Design the front end wall of a sheet-steel hood over a vehicle's hydraulic power pack. Heights are from the deck and widths from the hood's centreline. The wall is welded inside two upright sides, whose inner faces are at ±1,056 mm, and a roof. The roof's inner face slopes from 1,081 mm high at the sides to 1,194 mm at ±919, with 12 mm bend radii. At the deck the sides bend outward, with an 8 mm radius on the inner face. Hoses and cables cross low down, up to 145 mm high, from 180 mm right to 310 mm left. A 0.9 kg radio receiver sits outside, 400 mm left and 1,068 mm up, on four M5 screws spaced 80 × 148 mm; its leads leave through its back. Spray and rebound strike the wall. Sixty are needed yearly.

This wall closes the hood and ties its sides to the roof, with only a light receiver to carry. Flat 4 mm S235 is enough, and laser cutting gives the outline and openings in one pass.

The outline follows the roof's inner face, with 12 mm radii at the bends, so the wall fits inside and is welded along its edges. It starts 12 mm above the deck, because the sides curve away below 8 mm and a lower corner would have nothing to meet.

One opening, 570 × 130 mm with 30 mm corner radii, takes all the hoses and cables. It lies from 28 to 158 mm above the deck and runs from 240 mm right to 330 mm left. A 22 mm hole behind the receiver passes its leads. The four M5 holes are tapped straight into the sheet, which gives five turns of thread, so nobody has to hold nuts inside the hood.

Left open, the space round the hoses and the 12 mm gap at the deck would let spray and rebound into the hood. The opening therefore ends 60 mm past the hoses on the right, which is room for the oil hoses that pass there at a slant. A 3 mm rubber sheet, 650 × 180 mm, covers it from outside and is slit from its lower edge round the hoses once they are laid. Six M5 × 10 screws hold the sheet, in holes tapped like the receiver's: four through a 3 mm steel strip along its top, and one with a washer low down at each side. A 15 mm thick strip of sponge rubber, glued to the deck under the wall, closes the gap. The 16 mm of sheet below the opening is too little for a clip-on seal as well as the opening's edging.

The bare 4 mm edges would also chafe the hoses and cables, so the opening gets clip-on rubber edging all round before anything is led through it. The highest cables pass 13 mm below the opening's top, because 3 mm would leave the edging no room. The receiver's leads get a shrunk-on plastic sleeve where they pass the 22 mm hole, because a grommet's rim would hold the receiver off the wall.

The part in CadQuery (millimetres):

```python
"""Hood front, drawn flat: x runs left from the hood's centreline, and y is the height above the floor, with the deck at y = 1372. The inner face is z = 0."""

from math import atan2, tan
import cadquery as cq


def corners_of(u, v, at=(0, 0)):
    return [(at[0] + i * u / 2, at[1] + k * v / 2) for i in SIDES for k in SIDES]


SIDES = (-1, 1)  # right, left
RAIL_Z = (810, 1060)
SUB_RAIL_H = 200
BEARER = 100
BEARER_Z = RAIL_Z[1] + SUB_RAIL_H
DECK_T = 12
SKIN = 4
DECK_UNDER = BEARER_Z + BEARER
DECK = DECK_UNDER + DECK_T
HOOD_Y = 1060
HOOD_EAVE = 2455
HOOD_TOP = 2570
HOOD_CROWN = 920
LEAD_HOLE = 22
RECEIVER_AT = (400, 2440)


def both_sides(*corners):
    """Half a symmetric line, followed by its mirror image about u = 0."""
    return [*corners, *((-u, v) for u, v in corners[::-1])]


def hood_end():
    """Fits inside the roof and the sides."""
    shift = SKIN * tan(atan2(HOOD_TOP - HOOD_EAVE, HOOD_Y - HOOD_CROWN) / 2), SKIN * tan(atan2(HOOD_Y - HOOD_CROWN, HOOD_TOP - HOOD_EAVE) / 2)
    line = both_sides((HOOD_Y - SKIN, DECK + 3 * SKIN), (HOOD_Y - SKIN, HOOD_EAVE - shift[1]), (HOOD_CROWN - shift[0], HOOD_TOP - SKIN))
    return cq.Workplane("XY").polyline(line).close().extrude(SKIN).edges("|Z and (not <Y)").fillet(12)


screws = corners_of(80, 148, RECEIVER_AT)

sheet_screws = [(x, 1550) for x in (-260, -55, 145, 350)] + [(x, 1410) for x in (-260, 350)]  # for the slit rubber sheet over the opening

# Ways for hoses and cables: the opening gets clip-on rubber edging, and the receiver's leads a sleeve
opening = (
    cq.Workplane("XY", origin=(-240, 1400, 0))
    .rect(330 + 240, 1530 - 1400, centered=False)
    .extrude(SKIN)
    .edges("|Z")
    .fillet(30)
)

result = (
    hood_end()
    .cut(opening)
    .pushPoints(screws + sheet_screws)
    .circle(5 / 2)
    .cutBlind(SKIN)
    .pushPoints([RECEIVER_AT])
    .circle(LEAD_HOLE / 2)
    .cutBlind(SKIN)
)
```
